Seal the service hatch in the roof of the rover's electronics box against dust and splashing water.

All positions are from the middle of the lid's front edge. The lid is a flat plate of 2 mm aluminium, 340 mm wide and 388 mm deep, with 4 mm corners. The hatch beneath it is 284 mm wide and runs from 13 to 370 mm back, with 10 mm corners. Six M5 screws hold the lid, 161 mm to either side, at 58, 194 and 330 mm back. When they are tight, lid and roof should be 2 mm apart, but neither has a stop that sets this gap.

The hatch is opened for service, and the seal should come away with the lid in one piece. There is no load beyond the screws' own squeeze. 40 a year.

With 2 mm between two flat sheets, 3 mm closed-cell foam is squeezed by a third, which closes the gap where the lid is held down. It is glued to the lid and lifts off with it.

Foam alone doesn't stop the lid at 2 mm, and tight screws would crush it. Each screw therefore has two M5 washers, 10 × 1 mm, between lid and roof. They lie in an 11 mm hole in the foam, as a 7 mm hole would clear the screw but not the washers. The washers are glued to the lid, so that none drops through the open hatch onto the electronics.

On its own the lid bows at front and rear, where the screws are 322 mm apart. If soft foam pushes back with 0.03 N/mm², the 18 mm at the rear give 0.54 N/mm. Half the lid's depth has I = 194 × 2³ / 12 = 129 mm⁴, so under that push it would bow by 5 × 0.54 × 322⁴ / (384 × 70,000 × 129) = 8 mm, and by 1.7 mm even with its ends held rigid. The squeeze is only 1 mm, so the middle would lose most of it. I have therefore asked the lid's designer for an aluminium bar 12 × 12 × 280 mm, glued across the top of the lid at each end, 8 to 20 mm and 374 to 386 mm back; the pendant's cradle leaves 15 mm of height there. With 50 mm of the lid's sheet a bar has 4650 mm⁴, and the bow falls to 0.2 mm, so the middle keeps 0.8 mm of squeeze. Until the lid has its bars, the hatch isn't sealed. The bars' ends lie 44 and 50 mm beyond the nearest screws. What holds them down is the cradle's feet, which the same screws press on the lid's sides, so the lid must not be closed without the cradle.

I cut it as one frame that covers the whole overlap of lid and roof: 340 × 388 mm outside, with the hatch's outline inside. That gives 28 mm of foam at the sides, 13 mm in front and 18 mm at the rear. There are no joints to leak, and the lid's edge shows where it goes.

The six 11 mm holes leave 0.5 mm round the washers, loose enough not to drag the foam. Inside each hole 161 − 142 − 5.5 = 13.5 mm of foam is left, so water that creeps down a screw still meets a seal before the hatch. It could also follow the thread into the box, as the nuts under the roof are open. The screws therefore go in with thread locker, put on afresh each time the lid is closed.

Laser cutting suits 40 a year, as it needs no knife tool.

The part in CadQuery (millimetres):

```python
"""Lid gasket, drawn unsqueezed. The middle of the lid's front edge is at x = 0, y = 42, with y toward the rear; the lid's underside is at z = 587."""

import cadquery as cq

BOX_ROOF_Z = 585
LID_GAP = 2
WASHER_D = 10  # M5; two at each screw, 1 thick and glued to the lid, set the gap
LID_GASKET_T = 3
LID_Z = BOX_ROOF_Z + LID_GAP
HATCH_X, HATCH_Y, LID_X, LID_Y, LID_SCREWS = 142, (55, 412), 170, (42, 430), [(x, y) for x in (-161, 161) for y in (100, 236, 372)]


def make_lid_gasket():
    gasket, hatch = (
        cq.Workplane("XY", origin=(0, (y0 + y1) / 2, LID_Z))
        .rect(2 * x, y1 - y0)
        .extrude(-LID_GASKET_T)
        .edges("|Z")
        .fillet(corner)
        for x, (y0, y1), corner in ((LID_X, LID_Y, 4), (HATCH_X, HATCH_Y, 10))
    )
    screws = (
        cq.Workplane("XY", origin=(0, 0, LID_Z))
        .pushPoints(LID_SCREWS)
        .circle(WASHER_D / 2 + 0.5)
        .extrude(-LID_GASKET_T)
    )
    return gasket.cut(hatch).cut(screws)


result = make_lid_gasket()
```
